- Times two vacuum pump rotors 1:1 in opposite directions; the lobes pass each other with 0.36 mm to spare.
- Shafts 102 mm apart, up to 2,900 rpm, carrying 5 N m through the mesh.
- Datum: the bearing's inner ring, z = 0, outward.
- Shaft: 27.98 mm, with an 8 × 7 × 25 mm key centred at z = 20.5 mm. A 42 mm washer and nut clamp at z = 39.5 mm.
- Standing screw heads reach z = 10.5 mm, outside 62 mm diameter.
- A disc on the other shaft sweeps z = 36.5 to 38.5 mm, to within 27 mm of this axis.
- Keep 2 mm from both.
- Axial thrust must stay well under the bearings' 180 N spring load.
- Splashed with PFPE oil in vacuum.
- Quantity: 800 a year.

Strength is no issue: 5 N m at 51 mm radius is 98 N on the teeth. Accuracy and the fixed centres decide the gear.

Fifty teeth of module 2 give 100 mm as a spur gear. A helix of 11.4° stretches the pitch circle to 102 mm, so a standard hob fits the shafts, and the helix also runs more quietly. Its thrust is 98 × tan 11.4° = 20 N, far below 180.

The teeth run from z = 12.5 to 34.5, which leaves 2 mm to the screw heads and 2 mm to the disc. On both sides a 42 mm hub carries the clamping force and passes inside the disc's reach by 6 mm. Each tooth is 0.08 mm thin, so a pair has 0.16 mm of play, less than half the lobe gap.

Bore and hub faces are ground first and the teeth hobbed from that bore, so they run true to the shaft. Nitriding hardens the flanks without a quench and so keeps their form.

CAD program (FreeCAD, mm):

```python
"""Driving gear."""

import math

import FreeCAD as App
import Part
from FreeCAD import Vector

CENTRES = 102
PITCH_R = CENTRES / 2
HUB_BORE = 28
HUB_OD = 42
KEY_W = 8
KEY_H = 7
KEYWAY_DEPTH = 3.3
KEYWAY_R = 0.5
MODULE, TEETH, PRESSURE_ANGLE, BACKLASH = 2, 50, 20, 0.08
HELIX = math.degrees(math.acos(MODULE * TEETH / CENTRES))
GEAR_LEAD = math.pi * CENTRES / math.tan(math.radians(HELIX))
TEETH_FROM, TEETH_W, GEAR_LENGTH, GEAR_FILLET = 12.5, 22, 39.5, 1


def turned(points):
    """Revolves an (r, z) section about z."""
    wire = Part.makePolygon([Vector(r, 0, z) for r, z in points + points[:1]])
    return Part.Face(wire).revolve(Vector(0, 0, 0), Vector(0, 0, 1), 360)


def keyway(z0, z1):
    """DIN 6885 keyway in a hub."""
    corner = Vector(-KEY_W / 2, HUB_BORE / 2 + KEYWAY_DEPTH - KEY_H, z0)
    box = Part.makeBox(KEY_W, KEY_H, z1 - z0, corner)
    return box.makeFillet(KEYWAY_R, [e for e in box.Edges if e.BoundBox.ZLength > 1])


def gear_teeth(hand):
    """Involute helical teeth; hand is 1 for right, -1 for left."""
    pressure = math.atan(math.tan(math.radians(PRESSURE_ANGLE)) / math.cos(math.radians(HELIX)))
    base, root, tip = PITCH_R * math.cos(pressure), PITCH_R - 1.25 * MODULE, PITCH_R + MODULE

    def flank(r, tooth, side):
        roll = math.acos(base / r)
        half = math.pi / (2 * TEETH) - BACKLASH / CENTRES + math.tan(pressure) - pressure - math.tan(roll) + roll
        angle = 2 * math.pi * tooth / TEETH + side * half
        return Vector(r * math.cos(angle), r * math.sin(angle), TEETH_FROM)

    edges = []
    for k in range(TEETH):
        edges += [
            Part.Arc(*[flank(r, k, -1) for r in (root, PITCH_R, tip)]).toShape(),
            Part.makeLine(flank(tip, k, -1), flank(tip, k, 1)),
            Part.Arc(*[flank(r, k, 1) for r in (tip, PITCH_R, root)]).toShape(),
            Part.makeLine(flank(root, k, 1), flank(root, k + 1, -1)),
        ]

    spine = Part.Wire([Part.makeLine(Vector(0, 0, TEETH_FROM), Vector(0, 0, TEETH_FROM + TEETH_W))])
    helix = Part.makeHelix(GEAR_LEAD, TEETH_W, 1, 0, hand < 0)
    helix.translate(Vector(0, 0, TEETH_FROM))
    sweep = Part.BRepOffsetAPI.MakePipeShell(spine)
    sweep.setAuxiliarySpine(helix, True, 0)
    sweep.add(Part.Wire(edges))
    sweep.build()
    sweep.makeSolid()
    return sweep.shape()


def driving_gear_section(rim):
    r, hub, far = HUB_BORE / 2, HUB_OD / 2, TEETH_FROM + TEETH_W
    return [(r + 0.5, 0), (hub, 0), (hub, TEETH_FROM), (rim, TEETH_FROM), (rim, far), (hub, far), (hub, GEAR_LENGTH), (r, GEAR_LENGTH), (r, 0.5)]


blank = turned(driving_gear_section(PITCH_R - 3 * MODULE))
hub_corners = [
    e for e in blank.Edges
    if isinstance(e.Curve, Part.Circle)
    and abs(e.Curve.Radius - HUB_OD / 2) < 1e-6
    and 1 < e.CenterOfMass.z < GEAR_LENGTH - 1
]
blank = blank.makeFillet(GEAR_FILLET, hub_corners)

gear = gear_teeth(1).cut(Part.makeCylinder(HUB_OD, GEAR_LENGTH))
gear = gear.fuse(blank).removeSplitter()
gear = gear.cut(keyway(0, GEAR_LENGTH))

result = gear
Part.show(result)
```
